Every motor carries its rating and serial data on two of these, 6,000 a year in all, stuck on a painted steel body of 83 mm diameter. The two lie one behind the other on the same side of the body, within 80 mm of free length, and each must be readable from that side without turning the motor. The body gets hot in use, to about 110 °C at full continuous torque in still air of 40 °C, where the motor loses 48 W, and is exposed to dust, splashed water and wiping.

Text has to stay legible on a hot, wiped surface, and the body is round, so the label must bend and stay down. The motor has some 0.055 m² of surface, which sheds about 12 W/m²K: 48 W / (0.055 × 12) puts it 73 K above the air. Many general-purpose label adhesives soften below that heat. PET film with a permanent acrylic adhesive rated for 150 °C, printed by thermal transfer from a resin ribbon, does both, and die cutting gives its outline in one stroke.

It measures 48 mm round the body and 16 mm along it. On 83 mm diameter, 48 mm covers 66°, so the whole line of text faces a reader on one side. Two labels take 32 mm of the 80 mm free, which leaves room to place them apart.

The film is 0.2 mm thick and follows the curve easily. The corners are rounded to 2 mm, since a sharp corner is where wiping first lifts a label.

The model, in CadQuery:

```python
"""Motor label."""

from math import degrees
import cadquery as cq

BODY_D = 83
LABEL_W, LABEL_L, LABEL_T, LABEL_CORNER = 16, 48, 0.2, 2
d = BODY_D

arc = degrees(2 * LABEL_L / (d + LABEL_T))
label = (
    cq.Workplane("XZ")
    .moveTo((d + LABEL_T) / 2, 0)
    .rect(LABEL_T, LABEL_W)
    .revolve(arc, (0, 0, 0), (0, 1, 0))
    .edges("%LINE and (not |Z)")
    .fillet(LABEL_CORNER)
    .rotate((0, 0, 0), (0, 0, 1), -arc / 2)
)

result = label
```
